Inside a 15 A high-voltage fuse link, two short wires melt when a fault comes. This piece joins them to the flexible tail at each end of the link.

- Wires: a silver one of 0.4 mm and a hard stainless one of 0.6 mm, side by side with centres 0.6 mm apart.
- Tail: 2.5 mm² copper strand, 2.1 mm across when loose.
- The joint must hold 73 N, nearly all of it on the stainless wire.
- It sits 12 mm deep in a sheath of 4.4 mm bore, and at one end must slide out freely when the wires melt.
- Two per link: 40,000 a year.

Two unlike joints in line, in a 4.4 mm bore, call for a slim sleeve that is crimped at both ends. Copper carries the current and closes tightly without cracking. I cut it from 4 mm rod, drill it from both ends, nickel plate it and crimp it.

It is 21 mm long: an 8 mm barrel for the wires, 5 mm left solid, and an 8 mm barrel for the tail. The solid part keeps the full 4 mm diameter, which leaves 0.2 mm all round in the sheath.

Crimping brings the wire end to 3.7 mm and the tail end to 3.5 mm outside, so neither can jam in the bore. The strand is pressed solid to 1.8 mm.

The length of the wire barrel comes from the pull. Over 8 mm the 0.6 mm wire offers 15 mm² of surface, so 73 N needs a grip of about 5 MPa. That is still to be proved by pull tests.

The model, in FreeCAD:

```python
"""Link sleeve."""

import FreeCAD as App
import Part
from FreeCAD import Vector

SLEEVE_D, SLEEVE_L, CRIMP_L, WIRE_CRIMP_D, TAIL_CRIMP_D = 4, 21, 8, 3.7, 3.5
TAIL_SOLID_D = 1.8
ELEMENT_D = 0.4
STRAIN_D = 0.6
WIRE_OFFSET = 0.3

back = SLEEVE_L - CRIMP_L
points = [(0, 0), (back, 0), (back, TAIL_SOLID_D / 2), (SLEEVE_L, TAIL_SOLID_D / 2), (SLEEVE_L, TAIL_CRIMP_D / 2), (back, TAIL_CRIMP_D / 2),
          (back - 0.5, SLEEVE_D / 2), (CRIMP_L + 0.5, SLEEVE_D / 2), (CRIMP_L, WIRE_CRIMP_D / 2), (0, WIRE_CRIMP_D / 2)]
profile = Part.Face(Part.makePolygon([Vector(x, y, 0) for x, y in points + points[:1]]))
part = profile.revolve(Vector(0, 0, 0), Vector(1, 0, 0), 360)
for z, d in ((WIRE_OFFSET, ELEMENT_D), (-WIRE_OFFSET, STRAIN_D)):
    part = part.cut(Part.makeCylinder(d / 2, CRIMP_L, Vector(0, 0, z), Vector(1, 0, 0)))

result = part
Part.show(result)
```
